An air hose plugs into the end wall of a table unit. The user connects it with one hand, and it must not come loose by itself.

From the socket's mouth, along its axis:
- the plug's nose is 7.4 mm across and ends 13 mm in. Its O-ring, 10.3 mm in, stands 8.2 mm across and seals in a 7.6 mm bore. Nearer the mouth the plug is 8.4 mm across;
- two opposite lugs, 2 mm thick, reach 5.5 mm from the axis, 3.3 mm in;
- the unit's wall is 2.2 mm thick, its outer face 7.5 mm in. It splits along the socket's axis, and its hole can have any shape;
- inside, a tube of 5 x 3 mm leads straight back, and one of 4 x 2 mm comes from below to a sensor that must read the hose's pressure;
- air from -60 to 130 kPa;
- 30,000 a year.

A push-and-turn lock suits one hand: two L-shaped slots take the lugs, with 40° of turn. The rigid side of each slot carries the air's thrust, 0.13 x 45 = 6 N in all. The other side is a tongue 1.3 mm thick with a bump, which the lug clicks past by 0.3 mm. That strains the tongue by about 4% each time, so the part is acetal.

The bore is 7.6 mm at the O-ring and widens to 8.6 mm nearer the mouth, so the 8.2 mm ring passes the slots untouched. A spigot below taps the bore between its floor and the plug's nose, where the hose's pressure stands. A barb behind takes the other tube.

The case's halves trap the socket between a flange and a shoulder. A hexagonal neck, 9.6 mm across flats, takes the turning force, so no screw is needed. The mould parts along the axis, with a side core for the bore.

The part in CadQuery (millimetres):

```python
"""Hose socket. A bayonet socket, trapped between the case's halves, with a barb inside and a spigot for the pressure sensor's tube.

x runs outward along the socket's axis from the middle of the unit: the mouth is at x = 61.5, the wall's outer face at x = 54. z is up."""

import math
import cadquery as cq

DRAFT, PIN_TAPER = 1, 0.009  # on moulded walls, in degrees; on long core pins, per mm
PORT_D = 2
BARB_L, BARB_D, BARB_RIDGE = 5.5, 4.1, 4.5  # for a tube of 3 mm bore
UNIT_L = 108
UNIT_WALL = 2.2
SENSOR_PORT_D = 3
SENSOR_PORT_L = 6
TAPPING_X = 47.8
TAPPING_TOP = -6.2
TAPPING_BORE = 1.2
SOCKET_BACK_X = 45.3
SOCKET_MOUTH_X = 61.5
SOCKET_BORE = 7.6
SOCKET_OD = 11
SOCKET_DEPTH = 14.5
SOCKET_ENTRY = 8.6
SOCKET_STEP_X = 54.6
SOCKET_FLAT = 12
SOCKET_NECK = 9.6
BAYONET_X, BAYONET_TURN, LUG_D, LUG_R = 58.2, 40, 2, 5.5
TONGUE_T, TONGUE_ROOT, TONGUE_END, TONGUE_SLOT, CLICK_Y, CLICK = 1.3, -2.5, 2.4, 1, 1.25, 0.3  # each lug clicks past a bump on a sprung tongue


def barb(length=BARB_L, stem=BARB_D, ridge=BARB_RIDGE):
    """A hose barb standing on z = 0."""
    return (
        cq.Workplane("XZ")
        .polyline([(0, 0), (stem / 2, 0), (stem / 2, length - 3), (ridge / 2, length - 2.8), (stem / 2, length), (0, length)])
        .close()
        .revolve(360, (0, 0, 0), (0, 1, 0))
    )


def socket_bore():
    r, wide, floor, end = SOCKET_BORE / 2, SOCKET_ENTRY / 2, SOCKET_MOUTH_X - SOCKET_DEPTH, SOCKET_BACK_X - BARB_L - 1  # the O-ring passes the slots untouched
    return (
        cq.Workplane("XY")
        .polyline([(end, 0), (end, PORT_D / 2), (floor, PORT_D / 2 + 0.1), (floor, r - 0.04), (SOCKET_STEP_X - 1.2, r + 0.04), (SOCKET_STEP_X, wide),
                   (SOCKET_MOUTH_X - 0.4, wide + 0.05), (SOCKET_MOUTH_X, wide + 0.4), (SOCKET_MOUTH_X, 0)])
        .close()
        .revolve(360, (0, 0, 0), (1, 0, 0))
    )


def bayonet_slot():
    """The upper of the socket's two L-slots. Its rigid side takes the thrust; the other is a tongue whose bump keeps the lug from turning back."""
    half, turn = LUG_D / 2 + 0.1, math.radians(BAYONET_TURN)
    near, far = SOCKET_ENTRY / 2 * math.sin(turn) - LUG_D / 2, LUG_R * math.sin(turn) + half
    inner, outer, mouth = BAYONET_X - half, BAYONET_X + half, SOCKET_MOUTH_X + 1
    back, bump = inner - TONGUE_T, inner + 2 * half - LUG_D + CLICK
    return (
        cq.Workplane("XY")
        .polyline([(inner, TONGUE_ROOT), (inner + TONGUE_SLOT, TONGUE_ROOT), (inner + TONGUE_SLOT, -half), (outer, -half), (outer, near), (mouth, near), (mouth, far), (back - TONGUE_SLOT, far),
                   (back - TONGUE_SLOT, TONGUE_ROOT), (back, TONGUE_ROOT), (back, TONGUE_END), (inner, TONGUE_END), (bump, CLICK_Y + 0.1), (bump, CLICK_Y - 0.1), (inner, CLICK_Y - 0.7)])
        .close()
        .extrude(SOCKET_OD)
    )


def spigot(top_d, bottom_d, length):
    """A round taper hanging from the socket's axis at the tapping."""
    return cq.Workplane(obj=cq.Solid.makeCone(top_d / 2, bottom_d / 2, length, cq.Vector(TAPPING_X, 0, 0), cq.Vector(0, 0, -1)))


def tapping_bore():
    length = SENSOR_PORT_L - TAPPING_TOP + 1
    return spigot(TAPPING_BORE, TAPPING_BORE + 2 * PIN_TAPER * length, length)


bore, wall, slot, tapping = socket_bore(), UNIT_L / 2, bayonet_slot(), tapping_bore()
spout = barb(BARB_L + 0.1).rotate((0, 0, 0), (0, 1, 0), -90).translate((SOCKET_BACK_X, 0, 0))

socket = (
    cq.Workplane("XY")
    .polyline([(SOCKET_BACK_X, 0), (SOCKET_BACK_X, SOCKET_NECK / 2 + 0.2), (wall - UNIT_WALL - 0.2, SOCKET_NECK / 2 + 0.2), (wall - UNIT_WALL - 0.2, SOCKET_NECK / 2 - 0.2),
               (wall + 0.1, SOCKET_NECK / 2 - 0.2), (wall + 0.1, SOCKET_OD / 2 + 0.7), (SOCKET_MOUTH_X, SOCKET_OD / 2 + 0.3), (SOCKET_MOUTH_X, 0)])
    .close()
    .revolve(360, (0, 0, 0), (1, 0, 0))
)

# flange behind the wall
flange = (
    cq.Workplane("XY")
    .center(wall - UNIT_WALL - 0.95, 0)
    .rect(1.5, SOCKET_FLAT + 1)
    .extrude(SOCKET_FLAT / 2, both=True, taper=DRAFT / 2)
)

# the hexagon takes the bayonet's torque
hexagon = (
    cq.Workplane("YZ")
    .workplane(offset=wall - UNIT_WALL - 0.5)
    .polygon(6, SOCKET_NECK / math.cos(math.pi / 6))
    .extrude(UNIT_WALL + 1)
)

socket = (
    socket.union(flange)
    .union(hexagon)
    .union(spout)
    .union(spigot(SENSOR_PORT_D + 0.16, SENSOR_PORT_D - 0.1, SENSOR_PORT_L - TAPPING_TOP))
    .cut(bore)
    .cut(slot)
    .cut(slot.rotate((0, 0, 0), (1, 0, 0), 180))
    .cut(tapping)
)

result = socket
```
